- Two of these run lengthwise on a robot's hull and carry everything above it: two cross bars with liquid tanks, a pump deck and a turret deck.
- Datum: front edge of the hull; x runs back.
- Below: M5 threads in the hull at x = 12, 122, 232, 342, 452, 562 and 672, each under a 6 mm spacer of 14 mm diameter.
- Above: bars at x = 145 and 464, deck screws at 202, 420, 495 and 610, all M5. One of the two rails also takes a hose clip's M5 screw at 530. The decks lie flat on the rail and reach back to x = 702. More equipment may be added later.
- Load: each bar presses down with up to 540 N, bumps included.
- Wet with rain and disinfectant.
- 300 a year.

Six or seven fixings on top today, and others later, ask for a rail that takes a nut anywhere. Slotted 20 × 20 profile in anodised 6063 gives that without a single tapped hole, and is bought by the metre and sawn.

It rests on spacers 110 mm apart. With 540 N midway, 540 × 110 / 4 = 14,900 N·mm on a section modulus of about 730 mm³ gives 20 MPa, so the smallest common profile is ample.

The hull screws must not stand in the decks' way. Each sinks into a 9 mm counterbore down to the slot's floor, 6.1 mm deep, which leaves a 5 mm high head 1.1 mm below the surface.

At 736 mm the rail covers the rear deck and ends 38 mm beyond the last screw at both ends. It therefore fits either side, either way round.

The part in build123d (millimetres):

```python
"""Rail. x = 0 lies 290 mm behind the hull's front edge, and z = 0 at the profile's middle."""

from build123d import *

CLEAR = {3: 3.4, 4: 4.5, 5: 5.5, 6: 6.6, 8: 9}  # ISO 273 medium
PROFILE, SLOT_LIP, SLOT_DEEP = 20, 1.8, 6.1
RAIL_FRONT = -316
RAIL_REAR = 420
RAIL_SCREW_X = [-278 + 110 * k for k in range(7)]
ON = (Align.CENTER, Align.CENTER, Align.MIN)
UNDER = (Align.CENTER, Align.CENTER, Align.MAX)
X = Vector(1, 0, 0)
Y = Vector(0, 1, 0)


def level(z):
    """A sketch plane for (x, y)."""
    return Plane.XY.offset(z)


def cross(x):
    """A sketch plane for (y, z), facing +x."""
    return Plane((x, 0, 0), Y, X)


def outline(plane, points, r=0):
    """A sketch of one polygon, with its corners rounded."""
    with BuildSketch(plane) as sketch:
        Polygon(*points, align=None)
        if r:
            fillet(sketch.vertices(), r)
    return sketch.sketch


def holes(plane, spots, d, depth, way=-1):
    """Cuts round holes from the plane, against its normal unless way is 1."""
    with Locations(*[plane.location * Pos(*spot) for spot in spots]):
        Cylinder(d / 2, depth, align=UNDER if way < 0 else ON, mode=Mode.SUBTRACT)


def profile_points():
    half = PROFILE / 2
    slot = [(half, half - 1), (half, 3.1), (half - SLOT_LIP, 3.1), (half - SLOT_LIP, 5.5), (6.6, 5.5), (half - SLOT_DEEP, 2.8)]
    face = slot + [(u, -v) for u, v in slot[::-1]]
    return [(u * c + v * s, v * c - u * s) for c, s in ((1, 0), (0, 1), (-1, 0), (0, -1)) for u, v in face]


with BuildPart() as rail:
    extrude(outline(cross(RAIL_FRONT), profile_points()), RAIL_REAR - RAIL_FRONT, dir=X)
    holes(level(PROFILE / 2), [(x, 0) for x in RAIL_SCREW_X], CLEAR[5], PROFILE)
    holes(level(PROFILE / 2), [(x, 0) for x in RAIL_SCREW_X], 9, SLOT_DEEP)

result = rail.part
```
